The tail roller of a conveyor is moved to tension and steer its belt. A small part on each side holds the roller's axle and is pushed along by a screw.

- The axle ends inside a 3 mm side plate and has an M8 thread. Its screw passes a 9 mm wide slot in the plate, up to 26 long.
- The part lies on the plate's outer face and moves up to 17 mm.
- An M5 jack screw with a flat tip of 3.8 mm pushes on it, in line with the slot and 5 mm off the plate.
- The belt presses it against that screw with up to 600 N.
- After setting, the M8 screw locks it.
- Four per machine, 160 a year. Indoor, dry.

All this part must do is spread the M8 screw's clamping force over the slot and offer the jack screw a firm edge. A plain square of flat steel does both.

It is 30 x 30 x 10, sawn from bar, with one 9 mm hole in the middle, square to the 30 x 30 faces and through all 10 mm. The M8 screw can't pass a solid square; the hole lets it through with 1 mm of play. The 10 mm thickness puts the middle of the edge 5 mm off the plate, exactly where the jack screw points. At 30 wide it bears on more than 10 mm of plate on each side of the slot.

The screw's tip has 11 mm² and presses with 600 N, or 53 MPa. S235 takes that without a dent, so no hardening is needed. Zinc plating is enough protection.

Since the square has no left or right, the same piece fits at all four places.

The part in CadQuery (millimetres):

```python
"""Take-up slide. It lies on the side plate with its face at z = -10; z = 0 is its outer face."""

import cadquery as cq

MOTOR_PLATE_T = 10
TAKE_UP_SLIDE = 30
SCREW_HOLE_D = 9  # for the M8 screw: from the outer face through to the side plate


def make_take_up_slide():
    return (
        cq.Workplane("XY")
        .workplane(offset=-MOTOR_PLATE_T)
        .rect(TAKE_UP_SLIDE, TAKE_UP_SLIDE)
        .circle(SCREW_HOLE_D / 2)
        .extrude(MOTOR_PLATE_T)
    )


result = make_take_up_slide()
```
